Heights count from the top of a fixed collar, 18.5 mm inside and 22.6 mm outside.

- The part carries a balance's weighing pan on a sprung cone and lifts off by hand.
- Pan: its flat underside, 70 mm across, lies at +5 mm. Its skirt is 89.8 mm inside and hangs to 0.
- Cone: 11 mm across at -6.5 mm, narrowing evenly to 8.2 mm at +0.5 mm.
- The cone slides on a fixed shaft, 4.95 mm thick, that ends at +2.5 mm. A fixed clip on it, 7 mm across, reaches +1.1 mm.
- The spring holds the cone up to 6.7 N. A 2 kg bottle and the pan bring 20 N, perhaps off centre. The support should then land on the collar after sinking 1.5 mm.
- Own weight: 0.5 N at most, since it uses up weighing range.
- Washed in neutral detergent; 3,000 needed yearly.

A wide thin disc with a tapered socket would waste most of a turned bar. At 3,000 a year it is die-cast in A380, with the socket cored; the taper is its own draft.

The socket matches the cone, so the support centres itself. Its hub hangs inside the collar with nearly 2 mm all round. The disc is 88.8 mm across, 0.5 mm clear of the pan's skirt, and has a small flat for the gate.

It is 1.6 mm thick at the edge and 3.5 mm near the hub, where bending is greatest. With 20 N at the edge of the pan's flat, the section beside the hub sees 20 × 27 / (16 × 3.5² / 6) = 17 MPa, which is low. The part weighs about 43 g, or 0.42 N.

A flat land stands 1.5 mm above the collar to catch an overload. It doesn't get there: the socket's roof, at +3.4 mm, meets the shaft's end after 0.9 mm. The shaft must be at least 0.6 mm shorter.

The part in CadQuery (millimetres):

```python
"""Pan support, the right way up; the collar's top is at z = 93."""

import cadquery as cq

SUPPORT_R, SUPPORT_FLAT, SUPPORT_T, SUPPORT_TOP, SUPPORT_LAND = 44.4, 44, 1.6, 98, 94.5
CONE = ((5.5, 86.5), (4.1, 93.5))  # r, z


def cone_r(z):
    (r0, z0), (r1, z1) = CONE
    return r0 + (r1 - r0) * (z - z0) / (z1 - z0)


top, under, hub = SUPPORT_TOP, SUPPORT_TOP - SUPPORT_T, CONE[0][1] + 0.5
support = (
    cq.Workplane("XZ")
    .polyline([(0, top), (SUPPORT_R - 0.3, top), (SUPPORT_R, under), (12.5, SUPPORT_LAND), (8, SUPPORT_LAND), (7.4, SUPPORT_LAND - 0.6),
               (7.1, hub), (cone_r(hub), hub), (cone_r(under), under), (0, under)])
    .close()
    .revolve(360, (0, 0), (0, 1))
)
flat = (
    cq.Workplane("YZ", origin=(SUPPORT_FLAT, 0, top))
    .rect(2 * SUPPORT_R, 2 * SUPPORT_R)
    .extrude(SUPPORT_R)
)
support = support.cut(flat)  # a flat for the gate

result = support
```
